A removable cover is wanted for the top of an aircraft pod, over the wing's middle and the engine bay behind it. Measured aft from the aircraft's datum, it runs from a hatch edge at y = 818 to a fixed skin at y = 1514, and continues the pod's outer curve: 143 mm half width and 174 mm high at y = 820, 102 and 149 mm at y = 1440, above the seam. The wing's chord plane lies 116 mm above the seam. Threaded points wait at y = 828 and 1501 on both sides (130 and 124 mm up), and on the centre line at y = 935 and 1290; the last two stand on the wing, which can shift slightly on its bolts. Suction reaches about 0.8 kPa. It comes off whenever the wing does, clear of two fillers bonded round the wing's nose. Yearly need: 100.

Because the cover comes off for every wing removal, it is one light piece: 1.8 mm ABS, vacuum-formed and trimmed on the router. Its outline clears the fillers at the wing's nose, then follows the wing's upper skin and the sides of the engine bay, with a gap to the fixed skin of 0.5 mm at the sides and 1.5 mm at the rear, so it lifts straight up.

Six M3 screws hold it. Over about 0.10 m², 0.8 kPa pulls with some 80 N. Each screw holds the stretch of cover nearest to it: the centre ones take about 25 N at y = 935 and 30 N at y = 1290, the end ones 6 or 7 N each, which is little for an M3. Screws at the ends alone would leave 673 mm of thin, nearly flat sheet free to lift, so the two centre points are used as well. The four end holes are 3.4 mm wide. The two over the wing's posts are 4 mm wide, which lets them line up when the wing has shifted on its bolts. The rear corners are rounded to about 20 mm.

The cover needs room for heat and cold. Over the 673 mm between the end holes, ABS grows or shrinks about 1.0 mm more than the pod's plywood frame for a change of 20 K; round holes would give 0.4 mm, and a gap like that at the sides 0.5 mm. At y = 1290 the cover moves 0.7 mm, which would leave a round 4 mm hole no room for the wing's shift. So the two front holes hold the cover in place, and the two rear holes and the one at y = 1290 are slots 6 mm long, fore and aft, which give an M3 screw 1.5 mm each way. Washers of 9 mm cover the slots. Their screws have a nylon locking patch and are done up only lightly, so that the sheet can slide. The rear edge stops 1.5 mm short of the fixed skin.

CAD program (FreeCAD, mm):

```python
"""Wing fairing."""

import math

import FreeCAD as App
import Part
from FreeCAD import Vector

HANDS = (1, -1)  # left, right
GAP = 0.5  # round hatches and covers
BUTT = 0.15  # how far a formed skin stops short of its seam
LID_HOLE_D = 3.4
SEAM_Z = 470
POD_ROWS = [  # y, half width, height over the seam, depth under it, fullness above, fullness below
    (20, 0, 0, 0, 0.6, 0.6), (35, 14, 17, 14, 0.6, 0.6), (70, 30, 40, 33, 0.6, 0.6), (140, 54, 76, 57, 0.6, 0.62),
    (260, 88, 125, 84, 0.62, 0.65), (420, 118, 163, 100, 0.63, 0.68), (620, 137, 177, 103, 0.63, 0.7),
    (820, 143, 174, 100, 0.63, 0.72), (1020, 140, 165, 97, 0.64, 0.75), (1200, 130, 157, 93, 0.67, 0.79),
    (1330, 117, 152, 87, 0.72, 0.8), (1440, 102, 149, 72, 0.77, 0.8), (1545, 86, 146, 53, 0.8, 0.8)]
NOSE_Y, POD_END = POD_ROWS[0][0], POD_ROWS[-1][0]
POD_LEAN = {1: 0.07, -1: 0.1}  # both halves lean in from the seam: the chine, and the draft
POD_WALL = 1.8
FAIRING_Y = 818
HATCH_Z = 75
HATCH_R = 20
BAY_Y, FAIRING_END = 1398, 1514  # behind the wing the fairing is the lid of the engine bay
HOOPS = {  # first and last y, height of the feet, and the y and height of each pair of screws
    "front": (212, 252, 50, [(243, 98)]), "middle": (440, 460, 55, [(450, 88)]),
    "main": (798, 838, 55, [(808, 88), (828, 130)]), "rear": (1490, 1526, 90, [(1501, 124)])}
BLEND_LEGS = (20, 10)
BLEND_REACH = {1: 0.4, -1: 0.32}
DECKS = {  # first and last y, height of the top, thickness
    "battery": (215, 365, -26, 4), "satellite": (410, 456, 104, 4), "steering": (450, 565, -20, 6), "rail": (774, 806, -20, 6),
    "front wing": (912, 958, 68, 12), "rear wing": (1267, 1313, 68, 12), "tank": (990, 1249, -66, 4), "engine": (1325, 1480, 50, 6)}
WING_Z = 586  # the wing's chord plane; like SEAM_Z, from the runway
APEX_Y, ROOT_CHORD = 840, 540
TIP_X, TIP_Y, TIP_CHORD = 1465, 1225, 260
WING_THICK = (0.07, 0.053)  # of the chord, over and under the chord plane
WING_WALL = 1.2
BEAMS = {"front wing": 30, "rear wing": 26}
POST_HOLE_D = 4  # in the fairing, wide enough for the wing's play on its bolts
SLOT_L, REAR_GAP = 6, 1.5  # the ABS grows and shrinks from the front screws; 9 mm washers cover the slots
UP = Vector(0, 0, 1)
AFT = Vector(0, 1, 0)


def sin(degrees):
    return math.sin(math.radians(degrees))


def cos(degrees):
    return math.cos(math.radians(degrees))


def root(f, low, high):
    """Where f changes its sign between low and high."""
    rising = f(low) < 0
    for _ in range(24):
        mid = (low + high) / 2
        low, high = (mid, high) if (f(mid) < 0) == rising else (low, mid)
    return low


def steps(low, high, count):
    return [low + (high - low) * k / count for k in range(count + 1)]


def closed(*curves):
    """A closed wire through curves in their order; straight lines bridge the gaps."""
    edges = []
    for curve, following in zip(curves, curves[1:] + curves[:1]):
        edges.append(curve.toShape())
        last, first = curve.EndPoint, following.StartPoint
        if (last - first).Length > 1e-4:
            edges.append(Part.makeLine(last, first))
    return Part.Wire(edges)


def spline(points):
    curve = Part.BSplineCurve()
    curve.interpolate([Vector(*p) for p in points])
    return curve


def both_sides(*runs):
    """An outline that is symmetric about x = 0, from the curves (lists of points) of its left side."""
    return Part.Face(closed(*(spline(run) for run in runs), *(spline([(-x, y) for x, y in run[::-1]]) for run in runs[::-1])))


def pod_row(y):
    """The row of POD_ROWS at any y, on smooth curves."""
    knots, u = [math.sqrt(r[0] - NOSE_Y) for r in POD_ROWS], math.sqrt(y - NOSE_Y)
    k = min(sum(knot <= u for knot in knots), len(knots) - 1) - 1

    def slope(i, c):
        a, b = max(i - 1, 0), min(i + 1, len(knots) - 1)
        rates = [(POD_ROWS[q][c] - POD_ROWS[p][c]) / (knots[q] - knots[p]) for p, q in ((a, i), (i, b)) if p != q]
        return (rates[0] * (knots[b] - knots[i]) + rates[-1] * (knots[i] - knots[a])) / (knots[b] - knots[a])

    h = knots[k + 1] - knots[k]
    t = (u - knots[k]) / h
    return [(1 + 2 * t) * (1 - t) ** 2 * POD_ROWS[k][c] + t * (1 - t) ** 2 * h * slope(k, c)
            + t * t * (3 - 2 * t) * POD_ROWS[k + 1][c] + t * t * (t - 1) * h * slope(k + 1, c) for c in range(1, 6)]


def pod_skin(y, t, side):
    """The outer skin over (side 1) or under (-1) the seam; t is 0 on the middle line and +-1 at the seam."""
    width, up, down, full_up, full_down = pod_row(y)
    high, full = (up, full_up) if side > 0 else (-down, full_down)
    s, q = abs(t), 1 - abs(t)
    across = s ** 3 + 3 * q * s * s * (1 - POD_LEAN[side]) + 3 * q * q * s * full
    return Vector(math.copysign(width * across, t), y, high * (3 * q * s * s * full + 3 * q * q * s + q ** 3))


def pod_normal(y, t, side):
    across = pod_skin(y, t + 1e-4, side) - pod_skin(y, t - 1e-4, side)
    return across.cross(pod_skin(y + 0.01, t, side) - pod_skin(y - 0.01, t, side)).normalize() * side


def pod_point(y, t, side, depth=0.0):
    """The same, depth inside the skin, and still at y."""
    side = -1 if abs(t) == 1 else side
    point = pod_skin(y, t, side)
    if depth:
        n = pod_normal(y, t, side)
        point = point - Vector(n.x, 0, n.z) * (depth / (1 - n.y ** 2))
    return Vector(point.x, y, 0) if abs(t) == 1 else point


def pod_round(y, z, depth=0.0):
    """The t at which the skin has the height z."""
    side = 1 if z > 0 else -1
    return root(lambda t: pod_point(y, t, side, depth).z - z, 0, 1)


def pod_x(y, z, depth=0.0):
    return pod_point(y, pod_round(y, z, depth), 1 if z > 0 else -1, depth).x


def pod_z(x, y, side, depth=0.0):
    return pod_point(y, root(lambda t: pod_point(y, t, side, depth).x - abs(x), 0, 1) if x else 0, side, depth).z


def on_pod(y, t, side):
    """The place on the skin whose z looks out and whose x runs aft."""
    normal = pod_normal(y, t, side)
    across = normal.cross(AFT)
    return App.Placement(pod_skin(y, t, side), App.Rotation(across.cross(normal), across, normal, "ZXY"))


def pod_arch(y, side, depth=0.0, way=1):
    curve = Part.BSplineCurve()
    curve.interpolate(Points=[pod_point(y, way * t, side, depth) for t in steps(-1, 1, 24)], Parameters=steps(0, 24, 24))
    return curve


def pod_shell(side, first, last, outer=0.0, inner=POD_WALL):
    """The layer between two depths of one half of the pod."""
    stations = steps(first, last, max(round((last - first) / 35), 4))
    return Part.makeLoft([closed(pod_arch(y, side, outer), pod_arch(y, side, inner, -1)) for y in stations], True, False, False, 8)


class Foil:
    """A straight-tapered lifting surface, mirrored about x = 0: span along x, chord along y, thickness along z."""

    def __init__(self, first, last, wall):
        """first, last: x, leading edge, chord, height over and under the chord plane."""
        self.first, self.last, self.wall = first, last, wall

    def row(self, x):
        f = (abs(x) - self.first[0]) / (self.last[0] - self.first[0])
        return [a + (b - a) * f for a, b in zip(self.first[1:], self.last[1:])]

    def y(self, x, share):
        """The y at that share of the chord."""
        return self.row(x)[0] + share * self.row(x)[1]

    def point(self, x, t, side, depth=0.0):
        """A point of the NACA four-digit outline, depth inside the skin; t runs from nose (0) to tail (1)."""
        lead, chord, up, down = self.row(x)
        chord, high = chord - 2 * self.wall, (up if side > 0 else down) - self.wall
        z = high * (2.969 * t - 1.26 * t ** 2 - 3.516 * t ** 4 + 2.843 * t ** 6 - 1.036 * t ** 8)
        rise = high * (2.969 - 2.52 * t - 14.064 * t ** 3 + 17.058 * t ** 5 - 8.288 * t ** 7)
        out = (self.wall - depth) / math.hypot(rise, 2 * chord * t)
        return Vector(x, lead + self.wall + chord * t * t - rise * out, (z + 2 * chord * t * out) * side)

    def z(self, x, y, side, depth=0.0):
        if y <= self.y(x, 0) + depth:
            return 0
        return self.point(x, root(lambda t: self.point(x, t, side, depth).y - y, 0, 1) if y < self.y(x, 1) - self.wall else 1, side, depth).z


WING = Foil((0, APEX_Y, ROOT_CHORD, *(ROOT_CHORD * t for t in WING_THICK)), (TIP_X, TIP_Y, TIP_CHORD, *(TIP_CHORD * t for t in WING_THICK)), WING_WALL)
WING_LIFT = WING_Z - SEAM_Z


def wing_junction(side, y):
    """The x at which the pod meets the wing's upper (1) or lower (-1) skin."""
    point = lambda t: pod_point(y, t, 1, POD_WALL if side > 0 else 0)
    return point(root(lambda t: point(t).z - WING_LIFT - WING.z(point(t).x, y, side, -GAP), 0.02, 0.9)).x


def wing_root():
    """The y at which the leading and the trailing edge leave the pod."""
    return [root(lambda y: WING.y(pod_x(y, WING_LIFT, POD_WALL), share) - y, APEX_Y, POD_END) for share in (0, 1)]


def cheek_x(y, inset):
    return pod_x(y, HATCH_Z + (WING_LIFT - 7 - HATCH_Z) * (y - FAIRING_Y) / (wing_root()[0] - 2 - FAIRING_Y)) - inset


def tail_edge(inset):
    """The side of the engine bay, and the round rear corner of the wing fairing."""
    turn = FAIRING_END - REAR_GAP - HATCH_R + inset  # where the corner begins
    side = [(pod_x(y, WING_LIFT - 2) - inset, y) for y in steps(BAY_Y, turn, 4)]
    x = side[-1][0] + inset - HATCH_R
    return side, [(x + (HATCH_R - inset) * cos(a), turn + (HATCH_R - inset) * sin(a)) for a in steps(0, 90, 6)]


def junction_edge(side, first):
    lead, trail = wing_root()
    return [(wing_junction(side, y), y) for y in (lead + first + (trail - 4 - lead - first) * s ** 1.8 for s in steps(0, 1, 18))]


def blend_flank(share):
    """The point right up the pod of a section of the root blend, from its lower (-1) round the nose (0) to its upper end (1)."""
    side = 1 if share >= 0 else -1
    t, leg = abs(share) * BLEND_REACH[side], BLEND_LEGS[0] + (BLEND_LEGS[1] - BLEND_LEGS[0]) * share ** 2
    skin = lambda x, out=BUTT + GAP * (1 - abs(share)) ** 2: WING.point(x, t, side, -out)  # the glue is thickest where the trimmed skins meet
    clear = lambda point: point.z + WING_LIFT - pod_z(point.x, point.y, 1, -GAP)
    corner = skin(root(lambda x: clear(skin(x)), 30, 135))
    along = (skin(corner.x + leg) - corner).normalize()
    out = along.cross(skin(corner.x, 1) - corner).cross(along).normalize()
    turned_up = lambda angle: corner + (along * cos(angle) + out * sin(angle)) * leg
    return turned_up(root(lambda angle: clear(turned_up(angle)), 20, 178))


def fairing_outline():
    """It keeps clear of the root blends, so that it lifts off."""
    edge = spline([(flank.x, flank.y) for flank in map(blend_flank, steps(-1 / 8, 1, 18))])
    length = edge.length()
    blend = []
    for u in steps(0.02, 1, 40):
        point, along = edge.getD1(edge.parameterAtDistance(length * u, edge.FirstParameter))
        point = point + UP.cross(along).normalize() * (1.5 * GAP)
        blend.append((point.x, point.y))
    cheek = [(cheek_x(y, GAP), y) for y in steps(FAIRING_Y, blend[0][1], 4)]
    return both_sides(cheek, blend + [(x, y) for x, y in junction_edge(1, 3) if y > blend[-1][1] + 8], *tail_edge(GAP))


def hoop_screws(name):
    return [on_pod(y, hand * pod_round(y, z), 1) for y, z in HOOPS[name][3] for hand in HANDS]


LID_SCREWS = [place for name in HOOPS for place in hoop_screws(name)]
FAIRING_SCREWS = [p for p in LID_SCREWS if p.Base.y >= FAIRING_Y]


def lid(outline, first, last, screws):
    cover = pod_shell(1, first - 10, last + 10).common(outline.extrude(UP * 200))
    hole = Part.makeCylinder(LID_HOLE_D / 2, 10, Vector(0, 0, -5))
    for place in screws:
        cover = cover.cut(hole.transformed(place.toMatrix()))
    return cover


def slot(length, width):
    """A cutter for a slot along x, 5 to each side of the XY plane."""
    r = width / 2
    x = length / 2 - r
    outline = Part.Wire([
        Part.LineSegment(Vector(-x, -r, -5), Vector(x, -r, -5)).toShape(),
        Part.Arc(Vector(x, -r, -5), Vector(x + r, 0, -5), Vector(x, r, -5)).toShape(),
        Part.LineSegment(Vector(x, r, -5), Vector(-x, r, -5)).toShape(),
        Part.Arc(Vector(-x, r, -5), Vector(-x - r, 0, -5), Vector(-x, -r, -5)).toShape()])
    return Part.Face(outline).extrude(UP * 10)


def deck_y(name):
    return sum(DECKS[name][:2]) / 2


def post_screw(name):
    """The place on the fairing over the middle of a wing beam."""
    return on_pod(deck_y(name), 0, 1)


POST_SCREWS = [post_screw(name) for name in BEAMS]

FRONT_SCREWS, REAR_SCREWS = FAIRING_SCREWS[:2], FAIRING_SCREWS[2:]

fairing = lid(fairing_outline(), FAIRING_Y, FAIRING_END, FRONT_SCREWS)
fairing = fairing.cut(Part.makeCylinder(POST_HOLE_D / 2, 10, POST_SCREWS[0].Base - UP * 5))
for place, d in ((POST_SCREWS[1], POST_HOLE_D), *[(place, LID_HOLE_D) for place in REAR_SCREWS]):
    fairing = fairing.cut(slot(SLOT_L, d).transformed(place.toMatrix()))

result = fairing
Part.show(result)
```
